This housing covers the gearmotor of a model excavator's right track and keeps stones off it. Datum: sprocket axis, x forward, z up; depth d is measured inboard, toward the machine's middle, from the drive plate's inboard face.
- Drive plate: M2.5 threads at 19.6 mm radius, at 85, 182 and 275 degrees from x toward z. It ends at x = 36.5.
- Gearbox: x from -15 to 31, z from -16 to 16, up to d = 23.5.
- Motor: 24.4 mm in diameter, its axis at z = 0 and d = 12.5, ending at x = 66.
- Keep 1 mm from welded parts: the frame's edge at d = 6; a floor plate's edge at d = 8, from 12.5 to 15.5 mm below the axis; a wall at x = 70.5; a flange above z = 15.5, from x = 36.5 to 39.5; the deck from x = 40 on, its edge down to z = 15.5 at d = 7.5 and its underside rising inboard from there.
- At most 30 mm deep, for ground room between the tracks.
- Seen from behind; soil and gravel. 300 a year.

The room is tight all round, so walls must be thin and true. At 300 a year, with another hand needed for the left track, I don't want a die. Milling from a block of 6061 gives 1.7 mm walls and a flat seat against the drive plate.

Round the gearbox the housing is a teardrop of 23.5 mm radius, with room for the three screws. Ahead of x = 35.5 it narrows to a hood 29 mm high, which passes under flange and deck. There it starts only at d = 7, and at d = 9 low down, which keeps 1 mm from frame and floor plate. The motor's outboard side stays open toward the frame.

Inside, the gearbox has 0.4 mm of play all round and the motor 0.6 mm above and below. The whole is 26.8 mm deep. Pocket corners of 3.3 mm radius let a 6 mm cutter reach the floor, 25 mm down. The screw heads are sunk, the rear outer edge is chamfered, and five 3.4 mm holes vent the housing. Beside the heads' sinks the wall thins to 0.7 mm, but the screws' pull doesn't pass through there.

The part in build123d (millimetres):

```python
"""Drive housing right."""

from functools import cache
from math import atan2, cos, degrees, radians, sin
from build123d import *

PLATE = 3.04
CLEAR = {2: 2.4, 2.5: 2.9, 3: 3.4, 4: 4.5}  # clearance holes, ISO 273
WELD_PLAY = 1  # room that machined pieces keep from welded ones
LEAD_IN = 0.3  # chamfer round the mouth of the gearbox's pocket
SPROCKET_X = -149.5
FRAME_REAR = -110
MOTOR_BAY_X, MOTOR_BAY_T, SILL_BAY_T = -79, -15.5, -17.5
DRIVE_PLATE_T, DRIVE_R, DRIVE_NECK = -6.5, 23.5, 18.5
GEARBOX_T = DRIVE_PLATE_T - PLATE
GEARBOX_X = (-15, 31)
GEARBOX_HALF = 16
HOUSING_T, HOUSING_FLOOR, HOUSING_PLAY, HOUSING_R, HOUSING_EDGE = -36.3, 1.7, 0.4, 3.3, 0.8
HOOD_T, HOOD_HALF, HOOD_WALL, HOOD_STEP = MOTOR_BAY_T - WELD_PLAY, 14.5, 1.7, -7.5
HOUSING_SCREW_R, HOUSING_SCREW_ANGLES, HOUSING_THREAD, HOUSING_SINK_D, HOUSING_SINK = 19.6, (85, 182, 275), 2.5, 4.8, 4.7
VENTS, VENT_D = ((-1.5, 5), (-7.5, 11.5), (10.5, 6), (-3.5, -6), (16.5, 11.5)), 3.4


def polar(radius, angle):
    return radius * cos(radians(angle)), radius * sin(radians(angle))


def span(x0, x1, y0, y1, radius=0):
    """A rectangle between two pairs of limits."""
    with BuildSketch() as sketch:
        with Locations(((x0 + x1) / 2, (y0 + y1) / 2)):
            RectangleRounded(abs(x1 - x0), abs(y1 - y0), radius) if radius else Rectangle(abs(x1 - x0), abs(y1 - y0))
    return sketch.sketch


def outline(*corners):
    """A polygon; a corner (x, y, radius) is rounded."""
    with BuildSketch() as sketch:
        with BuildLine():
            Polyline([c[:2] for c in corners], close=True)
        make_face()
        for x, y, radius in (c for c in corners if len(c) == 3):
            fillet(sketch.vertices().sort_by_distance((x, y, 0))[0], radius)
    face = sketch.face()
    return face if face.normal_at().Z > 0 else -face


def across(t):
    """A sketch plane with x to the right and z up, at y = t; it extrudes toward -y."""
    return Plane.XZ.offset(-t)


DRIVE_FRONT = FRAME_REAR - PLATE - SPROCKET_X
HOUSING_HOLES = [polar(HOUSING_SCREW_R, a) for a in HOUSING_SCREW_ANGLES]


def flank_angle(front):
    """Where the teardrop's flanks leave its round end."""
    return degrees(atan2(DRIVE_NECK, front) + atan2((front**2 + DRIVE_NECK**2 - DRIVE_R**2) ** 0.5, DRIVE_R))


def teardrop(front):
    """The side outline of drive plate and housing, about the sprocket's axis."""
    touch = flank_angle(front)
    with BuildSketch() as sketch:
        with BuildLine():
            ThreePointArc(polar(DRIVE_R, touch), (-DRIVE_R, 0), polar(DRIVE_R, -touch))
            Polyline(polar(DRIVE_R, -touch), (front, -DRIVE_NECK), (front, DRIVE_NECK), polar(DRIVE_R, touch))
        make_face()
    return sketch.sketch


HOOD_REAR, HOOD_FRONT, HOOD_STEP_T = DRIVE_FRONT - WELD_PLAY, MOTOR_BAY_X - WELD_PLAY - SPROCKET_X, SILL_BAY_T - WELD_PLAY


def housing_outline():
    with BuildSketch() as sketch:
        add(teardrop(HOOD_REAR))
        add(outline((HOOD_REAR, -HOOD_HALF), (HOOD_FRONT, -HOOD_HALF, HOUSING_R), (HOOD_FRONT, HOOD_HALF, HOUSING_R), (HOOD_REAR, HOOD_HALF)))
    return sketch.sketch


def gearbox_pocket():
    half = GEARBOX_HALF + HOUSING_PLAY
    return span(GEARBOX_X[0] - HOUSING_PLAY, GEARBOX_X[1] + HOUSING_PLAY, -half, half, HOUSING_R)


def housing_room():
    """The gearbox's pocket and the can's."""
    with BuildSketch() as sketch:
        add(gearbox_pocket())
        add(span(0, HOOD_FRONT - HOOD_WALL, HOOD_WALL - HOOD_HALF, HOOD_HALF - HOOD_WALL, HOUSING_R))
    return sketch.sketch


@cache
def make_drive_housing_left():
    """About the sprocket's axis, with y = 0 on the track's centre plane and y outward, so d = -9.54 - y; on the right housing, its mirror image, d = y - 9.54.

    The hood closes round the motor, and is stepped back from the floor plate.
    """
    with BuildPart() as part:
        extrude(across(GEARBOX_T) * housing_outline(), GEARBOX_T - HOUSING_T)
        chamfer(part.faces().sort_by(Axis.Y)[0].edges().filter_by(lambda edge: edge.bounding_box().min.X < 0), HOUSING_EDGE)
        for t, top in ((HOOD_T, DRIVE_R), (HOOD_STEP_T, HOOD_STEP)):
            extrude(across(GEARBOX_T) * span(HOOD_REAR, HOOD_FRONT, -DRIVE_R, top), GEARBOX_T - t, mode=Mode.SUBTRACT)
        extrude(across(GEARBOX_T) * housing_room(), GEARBOX_T - HOUSING_T - HOUSING_FLOOR, mode=Mode.SUBTRACT)
        extrude(across(GEARBOX_T - LEAD_IN) * gearbox_pocket(), -2 * LEAD_IN, taper=-45, mode=Mode.SUBTRACT)
        with Locations(across(HOUSING_T)):
            with Locations(*HOUSING_HOLES):
                CounterBoreHole(CLEAR[HOUSING_THREAD] / 2, HOUSING_SINK_D / 2, HOUSING_SINK)
            with Locations(*VENTS):
                Hole(VENT_D / 2, HOUSING_FLOOR)
    return part.part


@cache
def make_drive_housing_right():
    return mirror(make_drive_housing_left(), Plane.XZ)


result = make_drive_housing_right()
```
